- Raises a motor's power receptacle above its housing and encloses the wiring. Datum: the point on the housing's flat seat under the receptacle's centre, in mm.
- Seat: 41 wide, reaching 23 ahead and 21 behind, milled into the housing so that a step up to 1.3 high bounds it in front and at the sides. It has two 3.2 holes at x ±12, 1 behind, and M3 threads 5.5 ahead of and behind each.
- Between seat and part: a 1 mm rubber gasket, to be squeezed to 0.8.
- A lead grommet 16×8 and 4.5 high stands on the seat, 10 behind centre.
- Receptacle on top: flange 38 square with its own gasket, M3×10 screws on a 30 square (5.2 enter this part), neck 27.5 across; solder cups reach 8.2 below the top face.
- An earth lug needs its own M4×8 screw inside.
- Top at most 40 above the seat.
- Dust and water jets outside (IP65), 110 °C, tugs on the cable.
- 10,000 a year.

A deep box with thin walls and a floor suits pressure die casting. The walls are 2.5 mm at the top, with 1.5 degrees of draft outside and 2 inside.

Under the floor a sole stands 0.8 mm proud, inside the gasket. It lands on the seat and so sets the squeeze, and its bare metal carries the earth. Two cast pegs locate the box. The four fixing screws go down through the floor, inside the gasket, so their holes need no seals.

At the top, four columns take M3 threads 7 mm deep, with the receptacle's neck between them. The body is 25.5 mm high, which leaves about 14 mm between the solder cups and the floor for the earth lead's loop and the screw heads on the floor. A post 8 mm across rises 3.1 mm above the floor for the earth lug. The opening round the grommet clears it by about 0.35 mm a side. The front runs out into a 2.5 mm foot, which ends 0.58 mm short of the step at the seat's front, as at the sides. A 3 mm foot leaves only 0.08 mm, less than the pegs' play of 0.1 mm and a casting's scatter; if it rides on that step, the sole can't land, and the gasket's squeeze and the earth are lost. The gasket's designer is asked to fit the gasket to this foot: its front edge and the front of its window move back by 0.5 mm from where a 3 mm foot puts them, or it stands out in front.

CAD program (build123d, mm):

```python
"""Power boss.

z = 0 is its underside on the squeezed gasket, 0.8 above the seat; Z is up and +Y points behind.
POWER_Z and WINDOW_Z are places along the motor's shaft, of which only the difference counts here.
"""

import math
from functools import cache
from build123d import *

WINDOW_W, WINDOW_L, WINDOW_Z = 14, 6, -159  # way of the phase leads
GROMMET_RIM = 1
CAST_DRAFT = 1.5
POWER_Z, POWER_PITCH = -149, 30
GASKET_GAP = 0.8
BOSS_W, BOSS_H, BOSS_R = 38.5, 25.5, 3.5
FOOT_OUT, FOOT_H = 2.5, 7  # ends 0.58 short of the step at the seat's front
BOSS_WALL, BOSS_FLOOR, COLUMN, ROOM_DRAFT = 2.5, 3.4, 3.3, 2
SOLE_W, SOLE_R = 32, 3  # under the floor: stops the gasket's squeeze and earths the boss
BOSS_PEG = (3, 2.5)
BOSS_PEGS = [(side * 12, 1) for side in (1, -1)]
BOSS_SCREWS = [(x, y + side * 5.5) for x, y in BOSS_PEGS for side in (1, -1)]  # inside the gasket
POWER_TAP = 7
POWER_DRILL = 9
EARTH_AT, EARTH_POST, EARTH_H = (-7, -11.5), 8, 6.5
DOWN = (Align.CENTER, Align.CENTER, Align.MAX)


def tan(degrees):
    return math.tan(math.radians(degrees))


def square(pitch):
    return [(sx * pitch / 2, sy * pitch / 2) for sx, sy in ((1, 1), (-1, 1), (-1, -1), (1, -1))]


def rounded_outline(points, plane=Plane.XY):
    """A closed outline through (x, y) or (x, y, corner radius)."""
    with BuildSketch(plane) as outline:
        with BuildLine():
            Polyline(*[p[:2] for p in points], close=True)
        make_face()
        for radius in sorted({p[2] for p in points if len(p) > 2}):
            corners = [p[:2] for p in points if p[2:] == (radius,)]
            fillet([v for v in outline.vertices() if any(math.dist((v.X, v.Y), c) < 1e-5 for c in corners)], radius)
    return outline.sketch


def half_section(points):
    """The outline (radius, z) of a round piece or cut."""
    return rounded_outline(points, Plane.XZ)


def drafted(sketch, length, angle):
    """The sketch drawn along Z; it narrows by the angle on its way, or widens if that is negative."""
    way = Vector(0, 0, math.copysign(1, length))
    with BuildPart() as prism:
        extrude(sketch, amount=abs(length), dir=way)
        draft(prism.faces().filter_by(Plane.XY, reverse=True), Plane(sketch.faces()[0].center(), z_dir=way), angle)
    return prism.part


def drilled(d, depth, thread=0, thread_depth=0):
    """A blind hole down from z = 0 with its drill point, and its thread at the major diameter."""
    mouth = [(thread / 2, 0), (thread / 2, -thread_depth), (d / 2, -thread_depth)] if thread else [(d / 2, 0)]
    with BuildPart() as hole:
        revolve(half_section([(0, 0), *mouth, (d / 2, -depth), (0, -depth - d / 2 * tan(20))]), Axis.Z)
    return hole.part


def boss_outline(z):
    """The power boss at height z: it tapers upward, and its front (-Y) runs out into a foot."""
    half = BOSS_W / 2 + (BOSS_H - z) * tan(CAST_DRAFT)
    foot = FOOT_OUT * min(max((FOOT_H - z) / (FOOT_H - 1.5), 0), 1)
    r = BOSS_R + half - BOSS_W / 2
    return rounded_outline([(half, half, r), (-half, half, r), (-half, -half - foot, r + foot / 2), (half, -half - foot, r + foot / 2)], Plane.XY.offset(z))


def sole_outline(grow=0.0):
    half, r = SOLE_W / 2 + grow, SOLE_R + grow
    return [(half, half, r), (-half, half, r), (-half, -half - FOOT_OUT, r), (half, -half - FOOT_OUT, r)]


@cache
def boss_room():
    """The hollow of the boss, open at the top between four screw columns, with the earth post and the holes through its floor."""
    half = BOSS_W / 2 - BOSS_WALL
    with BuildSketch(Plane.XY.offset(BOSS_H)) as room:
        Rectangle(2 * half, 2 * half)
        with Locations(*square(POWER_PITCH + 2 * COLUMN)):
            RectangleRounded(4 * COLUMN, 4 * COLUMN, COLUMN, mode=Mode.SUBTRACT)
        fillet([v for v in room.vertices() if max(abs(v.X), abs(v.Y)) > half - 1e-4], 1.6)
    with BuildSketch(Plane.XY.offset(BOSS_FLOOR)) as window:
        with Locations((0, POWER_Z - WINDOW_Z)):
            SlotOverall(WINDOW_W + 2 * GROMMET_RIM + 1, WINDOW_L + 2 * GROMMET_RIM + 1)
    with BuildSketch(Plane.XY.offset(EARTH_H)) as post:
        with Locations(EARTH_AT), Locations((0, -EARTH_POST / 2)):
            SlotCenterToCenter(EARTH_POST, EARTH_POST, rotation=90)
    with BuildPart() as core:
        add(drafted(room.sketch, BOSS_FLOOR - BOSS_H, ROOM_DRAFT))
        fillet(core.faces().sort_by(Axis.Z)[0].edges(), 0.5)
        add(drafted(post.sketch, -EARTH_H, -ROOM_DRAFT), mode=Mode.SUBTRACT)
        add(drafted(window.sketch, -BOSS_FLOOR - GASKET_GAP, ROOM_DRAFT))
        with Locations(*[(x, y, BOSS_FLOOR) for x, y in BOSS_SCREWS]):
            Cone(3.3 / 2, 3.6 / 2, BOSS_FLOOR + GASKET_GAP, align=DOWN)
    return core.part


@cache
def boss_casting():
    with BuildPart() as casting:
        loft([boss_outline(z) for z in (0, 1.5, FOOT_H, BOSS_H)], ruled=True)
        add(drafted(rounded_outline(sole_outline()), -GASKET_GAP, ROOM_DRAFT))
        add(boss_room(), mode=Mode.SUBTRACT)
        with Locations(*[(x, y, -GASKET_GAP) for x, y in BOSS_PEGS]):
            Cone(BOSS_PEG[0] / 2 - 0.2, BOSS_PEG[0] / 2, BOSS_PEG[1], align=DOWN)
    return casting.part


with BuildPart() as boss:
    add(boss_casting())
    with Locations(*[(x, y, BOSS_H) for x, y in square(POWER_PITCH)]):
        add(drilled(2.5, POWER_DRILL, 3, POWER_TAP), mode=Mode.SUBTRACT)
    with Locations((*EARTH_AT, EARTH_H)):
        Cylinder(4 / 2, EARTH_H + GASKET_GAP, align=DOWN, mode=Mode.SUBTRACT)

result = boss.part
```
